A heavy robot arm swings against a fixed post at each end of its range. Design the buffer between them; each robot has one on either side of the post, so 1,200 are needed a year.

Datum: the centre of the buffer's place on the flat seat of the post. From there the seat runs 24 mm toward the joint, 36 mm away from it, 83 mm up and 51 mm down.
- Two M4 threads in the seat, 20.5 mm above and below centre.
- At first touch the arm's flank, 33 mm above centre, stands 21 mm off the seat at the edge 16 mm toward the joint, and 28.5 mm off at 16 mm away from it. Midway between these edges it leans away by 1 in 5 from 29 mm above centre down: it is about 6 mm farther off at centre height, and 11 mm near its lower edge, 24 mm below centre.
- It must absorb about 65 J, and press with no more than about 16 kN.
- The arm must never strike the screws.
- Indoors, with some oil and grease about.
- Replaceable with ordinary tools.

The arm arrives at a slant, so a flat block would take the blow on one edge. This pad is a wedge, 21 mm thick toward the joint and 28.5 mm away from it, that lies along the upper part of the flank at the stop. Below that the flank leans away, so the pad's top end takes the blow first, and is squeezed by about 11 mm before the pad bears over the flank's whole height.

It is nitrile rubber of 90 Shore A, pressed in a mould whose pins form the holes. Footprint is 32 × 66 mm, with sides drafted by 1° and a 1 mm chamfer round the face. I estimate that it takes about 65 J at 16 kN, which a test must confirm against a face that leans as the flank does. The test must also show that the arm stays clear of the upper screw, where the squeeze is greatest.

The two M4 screws sit deep in 9.5 mm holes. Each clamps 4 mm of rubber through a 0.8 mm washer, so a 4 mm head ends 8.8 mm above the seat. In the middle, where the pad is 24.7 mm thick, about 16 mm of squeeze remain before the arm gets there.

The model, in build123d:

```python
"""Stop pad. The shoulder's stop, in nitrile rubber of 90 Shore A. The arm meets it 155 from the axis, and it takes about 65 J before the arm nears the sunk screws.
z = 0 is the seat on the post; x leads away from the joint, and y runs along the post's height."""

from functools import cache
from build123d import *

CLEAR = {3: 3.4, 4: 4.5, 5: 5.5, 6: 6.6, 8: 9, 10: 11}
CENTRE = [(0, 0)]
STOP_PAD = (32, 66)
STOP_PAD_THICK = (21, 28.5)
STOP_PAD_SPAN = 41
PAD_CORNER = 5
CUT = Mode.SUBTRACT
STANDING = (Align.CENTER, Align.CENTER, Align.MIN)
FLIP = Rot(0, 180, 0)


def places(spots, z, down=False, on=Location()):
    """A place at each spot on the height z; its own z axis leaves the face."""
    return [on * Pos(x, y, z) * (FLIP if down else Location()) for x, y in spots]


def polygon(points, plane=Plane.XY, radius=0):
    with BuildSketch(plane) as sketch:
        Polygon(*points, align=None)
        if radius:
            fillet(sketch.vertices(), radius)
    return sketch.sketch


def rounded(x0, x1, y0, y1, radius, z=0):
    return polygon([(x0, y0), (x1, y0), (x1, y1), (x0, y1)], Plane.XY.offset(z), radius)


def centred(size, radius, z=0):
    return rounded(-size[0] / 2, size[0] / 2, -size[1] / 2, size[1] / 2, radius, z)


def across(points, half=300, mode=Mode.ADD, radius=0):
    """A side profile (x, z), drawn through from one side to the other."""
    extrude(polygon(points, Plane.XZ, radius), half, both=True, mode=mode)


def boss(d, z0, z1, spots=CENTRE, mode=Mode.ADD):
    with Locations(*places(spots, min(z0, z1))):
        Cylinder(d / 2, abs(z1 - z0), align=STANDING, mode=mode)


def bore(d, z0, z1, spots=CENTRE):
    boss(d, z0, z1, spots, CUT)


STOP_PAD_SCREWS = [(0, -STOP_PAD_SPAN / 2), (0, STOP_PAD_SPAN / 2)]
STOP_PAD_SINK_D, STOP_PAD_SEAT = 9.5, 4


@cache
def stop_pad_body():
    half, (thin, thick) = STOP_PAD[0] / 2, STOP_PAD_THICK
    with BuildPart() as body:
        extrude(centred(STOP_PAD, PAD_CORNER), thick, taper=1)
        across([(-half, thin), (half, thick), (half, thick + 1), (-half, thick + 1)], mode=CUT)
        chamfer(body.faces().sort_by(Axis.Z)[-1].edges(), 1)
    return body.part


with BuildPart() as pad:
    add(stop_pad_body())
    bore(CLEAR[4], 0, STOP_PAD_SEAT, STOP_PAD_SCREWS)
    bore(STOP_PAD_SINK_D, STOP_PAD_SEAT, STOP_PAD_THICK[1], STOP_PAD_SCREWS)

result = pad.part
```
